Under a cabinet's overhanging top, on the left, we want a moulding that eases the step from case to top. Datum: the case's left front corner at the underside of the top, x outwards to the left, y to the back, z up.

The top's underside is plywood out to x 12, then a solid strip whose flat runs to x 25. That butt joint needs backing up, because people lift the cabinet by the strip with about 120 N. The case side is at x 0, where a rail shows from z −22 to 0 and should be hidden. A front moulding, 22 mm high and 22 mm deep, with its back at y −0.5, meets this one at the corner. The top ends at y 299. The buyer lowers the top, with the mouldings already on it, over the case. Yearly need: 3,000.

The moulding is pine, 22 x 22 mm overall, so it just hides the rail. It is glued to the top alone and stands 0.5 mm off the case, which lets the buyer lower the top without scraping.

Its upper face therefore runs from x 0.5 to 22.5. That puts 11.5 mm of glue on the plywood and 10.5 mm on the strip, so the moulding straps the joint between them. Along 299 mm the strip's share is over 3,000 mm², and 120 N is a trifle for it.

The face is a shallow cove of 30 mm radius between a 5 mm band at the top and a 6 mm foot. Both edges stay thick enough to handle, and a router cutter reaches all of it. The front end is mitred at 45 degrees for the front moulding, and the rear end is cut square, level with the top.

The model, in CadQuery:

```python
"""Left crown, drawn from the middle of its inner face's lower edge: x to the front, y towards the case, z up."""

import cadquery as cq

CASE_D = 290
PLAY = 0.5
CROWN, CROWN_BAND, CROWN_FOOT, COVE_R = 22, 5, 6, 30
BACK_T = 9

END_CROWN_L = CASE_D + BACK_T + PLAY
length = END_CROWN_L

moulding = (
    cq.Workplane("YZ")
    .moveTo(-CROWN_FOOT, 0)
    .lineTo(0, 0)
    .lineTo(0, CROWN)
    .lineTo(-CROWN, CROWN)
    .lineTo(-CROWN, CROWN - CROWN_BAND)
    .radiusArc((-CROWN_FOOT, 0), COVE_R)
    .close()
    .extrude(length / 2 + 2 * CROWN, both=True)
)

# Cut to length on the inner face: square at the left end, mitred at the right
plan = (
    cq.Workplane("XY")
    .polyline([
        (-length / 2, 0),
        (length / 2, 0),
        (length / 2 + CROWN, -CROWN),
        (-length / 2, -CROWN),
    ])
    .close()
    .extrude(CROWN)
)

result = moulding.intersect(plan)
```
